Inside a flooded underwater robot, eight uprights join a 10 mm lower plate to a 3 mm upper sheet, 92 mm apart. Measured along the upright's width from the middle of its foot, the plate has 4.5 mm holes at 0 and 13 mm, and the sheet at 0 and -13 mm. Some uprights also hold an outer cover against one face; its 4.5 mm holes lie at -12 mm, 7 mm up, and at +12 mm, 85 mm up. Lifting the robot pulls on an upright with 90 N. A snagged tether can push its head sideways along the width with 250 N. It stands in fresh and salt water. One shape has to serve every place, and 240 are needed a year.

The sideways push decides the width. With both ends held, 250 N x 46 mm makes 11.5 N m at the foot, which tries to lever the post off its two screws. A foot 40 mm wide keeps the pull on the worse screw near 510 N. With 12 mm of thread in the post that is about 3 MPa of shear, and the bending stress is about 4 MPa.

Acetal takes screws well, hardly swells in water and can't corrode. The post is sawn from 40 x 12 mm flat bar, so only the length is cut, and a jig places the holes. Each end has two 3.3 mm pilots, 21 mm deep, for tapping screws. The two cross holes are for M4 and lie 12 mm off the middle, clear of the pilots. The pattern repeats when the post is turned end for end, so it can't be fitted upside down.

The model, in CadQuery:

```python
"""Post."""

import cadquery as cq

CHASSIS_Z = 38
CHASSIS_T = 10
FRAME_Z = 140
FLOOR = CHASSIS_Z + CHASSIS_T
POST_W = 40
POST_T = 12
POST_FACE, POST_END, POST_PILOT = (-12, 7), (0, 13), 21  # lower face hole: across, above the foot; holes in the foot
PILOT_4 = 3.3

height = FRAME_Z - FLOOR
post = cq.Workplane("XY").box(POST_W, POST_T, height, centered=(True, True, False))
for end, z in ((1, 0), (-1, height)):
    face_hole = (
        cq.Workplane("XZ")
        .center(end * POST_FACE[0], z + end * POST_FACE[1])
        .circle(4 / 2)
        .extrude(POST_T, both=True)
    )
    pilots = (
        cq.Workplane("XY", origin=(0, 0, z))
        .pushPoints([(end * x, 0) for x in POST_END])
        .circle(PILOT_4 / 2)
        .extrude(end * POST_PILOT)
    )
    post = post.cut(face_hole).cut(pilots)

result = post
```
